A robotic lawn mower of up to 20 kg climbs 45% slopes on wet grass, and this part gives its rear wheels their grip, with up to 100 N of push at the tread and about as much weight on it. It sits on a glass-filled nylon rim whose seat is 46 mm wide, with a radius of 99.95 mm in the middle and 99.6 mm at both edges; the axle runs 109.5 mm above the ground, and the wheel arch leaves a radius of 117 mm. It must not creep or come off in sun, frost or mud, and 120,000 are made a year.

I mould the tyre in TPU straight over the rim. It then needs no stretching or gluing, and the rim's crowned seat keys it sideways. Round the wheel the seat is smooth, and the grip from shrinkage fades with heat and time, so the TPU must be a grade made to bond to glass-filled nylon. The 100 N of push enters through the lugs on the ground, and the thin band hardly spreads it: if a single row takes it all, the bond beneath, some 10 mm by 31 mm, is sheared by only about 0.3 MPa. The band is 2.55 mm thick in the middle and 2.9 mm at the edges, and the lugs are 7 mm high, which brings the outside to 219 mm.

There are 40 rows of lugs, 9° apart. Each row has a block in the middle and one at an edge with a low saddle between them, and every second row is turned round, so both edges bite in turn. The flanks slope 23°, which leaves about 6 mm of open groove between rows at the base for mud to fall out of.

The tread is formed by four slides that draw outward. Toward their partings a 23° flank would catch, so 16 of the rows have one flank at 28° or 37°. That narrows the groove at the base to about 5 mm beside the 28° flanks and 3 mm beside the 37° ones. The partings themselves run through rows of lugs.

The part in CadQuery (millimetres):

```python
"""Rear tyre."""

import math
import cadquery as cq

REAR_R, REAR_WIDTH, REAR_LUG, REAR_ROWS, REAR_FLANK = 109.5, 46, 7, 40, 23
TREAD_WALL = 2.8


def lean(height, draft):
    return abs(height) * math.tan(math.radians(draft))


def rim_band():
    """The tyre's seat: highest in the middle, so that the tread is keyed on."""
    seat = REAR_R - REAR_LUG - TREAD_WALL
    return [(seat - 0.1, -REAR_WIDTH / 2), (seat + 0.25, 0), (seat - 0.1, REAR_WIDTH / 2)]


def rear_lugs(right, left):
    """One row across the tread, with its two flanks at those angles."""
    root, top, edge = REAR_R - REAR_LUG - 1, REAR_R + 1, REAR_WIDTH / 2
    flanks = (
        cq.Workplane("XY")
        .polyline([(root, -1.7 - lean(top - root, right)), (top, -1.7), (top, 1.7), (root, 1.7 + lean(top - root, left))])
        .close()
        .extrude(edge, both=True)
    )
    return (
        cq.Workplane("XZ")
        .polyline([(root, 8.5), (REAR_R, 5.5), (REAR_R, -5), (root + 3, -7.5), (root + 3, -14), (REAR_R, -16), (REAR_R, 0.6 - edge), (root, 0.1 - edge)])
        .close()
        .extrude(9, both=True)
        .intersect(flanks)
    )


base, edge, angles = REAR_R - REAR_LUG, REAR_WIDTH / 2, [360 * k / REAR_ROWS for k in range(REAR_ROWS)]
flank = lambda off: off + 1 if REAR_FLANK <= off < 45 else REAR_FLANK  # beside the mould's four partings a flank slopes more

rows = []
for k, a in enumerate(angles):
    row = rear_lugs(*(flank(-a % 90), flank(a % 90))[::(-1) ** k])
    if k % 2:
        row = row.rotate((0, 0, 0), (1, 0, 0), 180)
    rows.append(row.rotate((0, 0, 0), (0, 0, 1), a).val())

tyre = (
    cq.Workplane("XZ")
    .polyline([(base, -edge), (base, edge), *rim_band()[::-1]])
    .close()
    .revolve(360, (0, 0, 0), (0, 1, 0))
    .union(cq.Workplane("XY").newObject(rows))
)

result = tyre
```
